- Wipes the glass under a window cleaning robot, and seals the suction chamber at its middle.
- Datum: robot's centre; x across, y along the travel (mm).
- Carrier plate: 260.8 x 258. Fastening strips, 170 x 25, lie across at y = ±99.5 and along at x = ±77.
- Tracks: from x = ±103.9 to ±122.5, out to y = ±52. They must reach the glass.
- Corner sensors: 19 mm round, at (±126, ±126); they shift up to 3 mm along y.
- Frame contact: 135.5 from the centre, all sides. Between the corner sensors, at most 10 mm may stay dry.
- Suction: 2,800 Pa in work. The opening should be as large as the strips allow.
- Washed by the user and put back. 200,000 a year, without spares.

A soft fabric, 3 mm thick, holds fluid, follows the glass and can be washed; microfibre suits best. It is a flat shape, so it is cut on a steel-rule die. Its edges are then hemmed, or they would fray in the wash; the sizes below are those of the hemmed pad.

The outline is 264 x 262 mm, a little larger than its carrier, so fabric and not the plate forms the edge. It leaves 3.5 mm dry at the sides and at most 5.5 mm at the ends, where the edge is hollow by 1 mm.

The opening is 120 x 164 mm. That is 197 cm², or 55 N at 2,800 Pa. The fabric left around it covers all four fastening strips.

Side notches start at x = ±102 and reach y = ±55, which clears the tracks by about 2 and 3 mm. The corners are cut to a radius of 14.5 mm about the sensors: 5 mm clear at rest, and 2 mm when they shift.

The part in CadQuery (millimetres):

```python
"""Pad."""

import cadquery as cq


def four(x, y):
    return [(x, y), (-x, y), (-x, -y), (x, -y)]


CORNER = 126
PAD_X, PAD_Y, PAD, PAD_OPENING, PAD_NOTCH, PAD_CORNER = 132, 131, 3, (60, 82), (102, 55), 14.5
NOTCH_END = 150


def pad_plan(x, y, corner):
    return (
        cq.Sketch()
        .arc((x, y), (0, y - 1), (-x, y))
        .segment((-x, y), (-x, -y))
        .arc((-x, -y), (0, 1 - y), (x, -y))
        .segment((x, -y), (x, y))
        .assemble()
        .push(four(CORNER, CORNER))
        .circle(corner, mode="s")
        .reset()
        .clean()
        .vertices()
        .fillet(3)
        .reset()
    )


opening = (
    cq.Workplane("XY")
    .rect(2 * PAD_OPENING[0], 2 * PAD_OPENING[1])
    .extrude(PAD)
    .edges("|Z")
    .fillet(5)
)

# right and left: the same notch
notch_x = (PAD_NOTCH[0] + NOTCH_END) / 2
notches = (
    cq.Workplane("XY")
    .pushPoints([(notch_x, 0), (-notch_x, 0)])
    .rect(NOTCH_END - PAD_NOTCH[0], 2 * PAD_NOTCH[1])
    .extrude(PAD)
    .edges("|Z")
    .fillet(3)
)

result = (
    cq.Workplane("XY")
    .placeSketch(pad_plan(PAD_X, PAD_Y, PAD_CORNER))
    .extrude(PAD)
    .cut(opening)
    .cut(notches)
    .edges("|Z")
    .filter(lambda e: abs(e.Center().x) > PAD_X - 0.1 and abs(e.Center().y) < PAD_NOTCH[1] + 0.1)
    .fillet(3)
)
```
